On an underwater vehicle, a servo's crank tilts a spear launcher through this link. With the crank in mid-travel, its pin stands 14.7 mm aft of and 16.3 mm above the servo's axis, and the launcher's bolt 55.1 mm forward of and 78.3 mm above it; both carry journals 6 mm across and 2.5 mm long, in one plane, between shoulders. A jammed launcher lets the servo push or pull with up to 300 N, the link hangs in salt water, and production is 100 a year.

The two pins are 69.9 mm apart lengthwise and 62.0 mm in height, so the eyes are 93.4 mm apart. Both journals lie in one plane, and a flat link needs no bend: it is laser-cut from 2 mm stainless 304 and tumbled.

The sheet's thickness leaves 0.5 mm of play on the 2.5 mm journals. Pushing is the worse case, since the link can buckle across its thin side. With a 6 mm wide shank, π² x 193,000 x 4 / 93.4² gives about 870 N, nearly three times the load.

The eyes are 12 mm across with 6.3 mm holes. Beside each hole 11.4 mm² of steel remain, which 300 N loads with 26 MPa. Fillets of 6 mm lead from the shank into the eyes.

The model, in CadQuery:

```python
"""Push rod, flat on z = 0: the crank's eye is at the origin, the launcher's on +X. The pins' places are worked out in the vehicle's axes, with the bow toward -y and z up."""

import math
import cadquery as cq

SHEET = 2
PIVOT = (132.5, 231)
PITCH = 2  # nose down
CROSS_BOLT = (-306, -5)
SERVO, SERVO_X, SERVO_Y, SERVO_Z = (58, 33, 52), -59.5, -118, 137
SERVO_BOSS = 1.5
CRANK = 22
CRANK_T = 4
CRANK_ANGLE = 48
EYE_D = 12
LINK_BUSH_L = 2.5
LINK_FLANGE = 3
LINK_HOLE = 6.3
LINK_W = 6
CRANK_X = SERVO_X + SERVO[0] / 2 + SERVO_BOSS
LINK_X = CRANK_X + CRANK_T + LINK_FLANGE + LINK_BUSH_L / 2


def polar(radius, angle):
    return radius * math.cos(math.radians(angle)), radius * math.sin(math.radians(angle))


LAUNCHER = cq.Location(cq.Vector(0, *PIVOT), cq.Vector(1, 0, 0), PITCH)
CRANK_PIN = cq.Vector(LINK_X, SERVO_Y, SERVO_Z) + cq.Vector(0, *polar(CRANK, CRANK_ANGLE))
BOLT_PIN = cq.Vector(*(LAUNCHER * cq.Location(cq.Vector(LINK_X, *CROSS_BOLT))).toTuple()[0])
LINK_L = (BOLT_PIN - CRANK_PIN).Length


def push_rod():
    pins = [(0, 0), (LINK_L, 0)]
    eyes = cq.Workplane("XY").pushPoints(pins).circle(EYE_D / 2).extrude(SHEET)
    return (
        cq.Workplane("XY")
        .center(LINK_L / 2, 0)
        .rect(LINK_L, LINK_W)
        .extrude(SHEET)
        .union(eyes)
        .edges("|Z")
        .filter(lambda edge: abs(edge.Center().y) > 1)
        .fillet(EYE_D / 2)
        .faces(">Z")
        .workplane(origin=(0, 0, SHEET))
        .pushPoints(pins)
        .hole(LINK_HOLE)
    )


result = push_rod()
```
